Each valve of a side-valve engine is pulled shut by a coil spring round the lower end of its stem, and this piece passes the spring's force to the stem. Heights count from the stem's foot. Two half-collets grip the stem and form a cone, 14 mm across at 4 mm and 11 mm across at 11 mm. The spring, 29 mm outside and 22 mm inside, stands on the piece at 8 mm and pushes down with 200 N, rising to 375 N each time the valve opens. A tappet screw works against the foot, and the next valve is 44 mm away. It runs in oil mist, and twelve go in each engine: 1,200,000 a year.

At 1.2 million a year a ring with a tapered hole should come out of the press finished, so I choose sintered steel and a shape without undercuts. A 30 mm flange, 4 mm thick, carries the whole end of the spring. Above it a 21 mm spigot, 3 mm high, centres the spring with 0.5 mm of room all round.

The bore matches the collets' cone, from 14 to 11 mm over the full 7 mm height. The spring drives the narrow end down over the collets, so more force grips the stem harder. Without friction the wedge spreads the ring with 375 / tan 12° = 1,760 N. That is 280 N of hoop pull on about 48 mm² of section, or 6 MPa, which is light work for sintered steel. The underside stays 4 mm above the stem's foot, clear of the tappet screw.

The part in OpenSCAD (millimetres):

```openscad
// Retainer.

$fn = 96;

LOCK = [4, 11];
LOCK_R = [7, 5.5];
SPRING_SEAT = 8;

RETAINER = [
    [LOCK_R[0], LOCK[0]],
    [15, LOCK[0]],
    [15, SPRING_SEAT],
    [10.5, SPRING_SEAT],
    [10.5, LOCK[1]],
    [LOCK_R[1], LOCK[1]]
];

rotate_extrude()
    polygon(RETAINER);
```
